A camera housing on a robot's wrist is open at the front. This part closes it and holds the camera.

Everything is measured from the lens axis, in mm. The housing's front face is 42 wide and reaches from 24 below the axis to 18 above. Its opening is 30 wide, from 15 below to 13 above. There are M2.5 threads 18 to the left and right of the axis.

The camera has a round body, 18.94 across, that goes in from the front. A flange, 22 across, stops it. Nothing else supports the camera, which weighs 18 g.

The front gets rain, dust and the odd knock. 300 a year.

The camera is light and brings its own flange, so a flat plate will do: 6061-T6, cut by laser and painted.

I make it 3 mm thick. That gives the camera's body a 3 mm long seat to be bonded in, and the plate stays stiff between two screws 36 mm apart. The bore is 19.1 mm, which leaves 0.08 mm all round for the adhesive. It is masked for painting: a coat of 0.05 to 0.1 mm would take up most or all of that gap, and the camera would hang on the paint. The camera's flange covers the edge of the hole and takes any push from the front.

The plate is 42 mm wide, flush with the housing, and 36 high, centred on the lens. It overlaps the opening by 3 mm below, 5 above and 6 at the sides, enough for a bead of sealant. The corners have a 2 mm radius, and the screw holes are 2.9 mm.

The part in FreeCAD (millimetres):

```python
"""Pod bezel. The origin is on the lens axis, at the housing's front face; x points up, y across and z forward."""

import FreeCAD as App
import Part
from FreeCAD import Vector

CLEAR = {2: 2.4, 2.5: 2.9, 3: 3.4, 4: 4.5, 5: 5.5, 6: 6.6}  # ISO 273 clearance holes
CAMERA_D = 19
POD = (44, 36, 42)
BEZEL_SCREW_Z = 18


def both(half):
    return -half, half


def block(xs, ys, zs, radius=0):
    box = Part.makeBox(xs[1] - xs[0], ys[1] - ys[0], zs[1] - zs[0], Vector(xs[0], ys[0], zs[0]))
    if radius:
        upright = [e for e in box.Edges if e.BoundBox.ZLength > (zs[1] - zs[0]) / 2]
        box = box.makeFillet(radius, upright)
    return box


def holes(d, z0, z1, at=((0, 0),)):
    return [Part.makeCylinder(d / 2, z1 - z0, Vector(x, y, z0)) for x, y in at]


POD_BEZEL_SCREWS = [(0, -BEZEL_SCREW_Z), (0, BEZEL_SCREW_Z)]

bezel = block(both(POD[1] / 2), both(POD[2] / 2), (0, 3), 2)
bezel = bezel.cut(holes(CAMERA_D + 0.1, 0, 3))
bezel = bezel.cut(holes(CLEAR[2.5], 0, 3, POD_BEZEL_SCREWS))

result = bezel
Part.show(result)
```
